An air motor's exhaust has to cross the head of a pipe clamp, from a hose at the back to a throttle at the front. You are designing the straight passage between them.

Measured from the middle of the head, its outer faces lie at 93 mm each way. The holes through it are in line and 21 mm across at the tightest. Hose and throttle both come with a swivel nut, M20 x 1.5, that covers the last 12 mm of the pipe, and with a 24 degree cone to ISO 8434-1, size 12S. Their bore is 12 mm.

The passage must not turn or slide when those nuts are tightened. The air is oily, wet and at most 0.8 MPa, and the clamp works outdoors. 40 a year.

Both connections ask for a male M20 x 1.5 end with a conical seat, so the pipe is simply 20 mm outside. That passes the 21 mm holes with 0.5 mm all round. The bore is 12 mm, the same as in the hose and the throttle, so there is no narrower place on the way.

Each end opens from 12 to 14.3 mm over 5.4 mm, which is the 24 degree seat. The pipe is 236 mm long and stands 25 mm out of each face. A thin nut takes 10 mm there and the swivel nut 12, with 3 mm left between them. The two thin nuts clamp the pipe against the head, so it can't turn or slide. The threads are 28 mm long and run 3 mm in below the faces, so the nuts seat fully.

It is turned in S235 and zinc plated against the wet air.

CAD program (CadQuery, mm):

```python
"""Exhaust pipe."""

import cadquery as cq

OUTLET_D = 20
OUTLET_BORE = 12
OUTLET_HALF = 118
OUTLET_CONE_D = 14.3
OUTLET_CONE_L = 5.4  # the 24 degree seat of ISO 8434-1, size 12S


def pipe_inside(bore, end, mouth, seat):
    return (
        cq.Workplane("XZ")
        .polyline([
            (0, -end),
            (mouth / 2, -end),
            (bore / 2, seat - end),
            (bore / 2, end - seat),
            (mouth / 2, end),
            (0, end),
        ])
        .close()
        .revolve(360, (0, 0, 0), (0, 1, 0))
    )


def make_exhaust_pipe():
    return (
        cq.Workplane("XY")
        .cylinder(2 * OUTLET_HALF, OUTLET_D / 2)
        .faces("|Z")
        .edges()
        .chamfer(1)
        .cut(pipe_inside(OUTLET_BORE, OUTLET_HALF, OUTLET_CONE_D, OUTLET_CONE_L))
    )


result = make_exhaust_pipe()
```
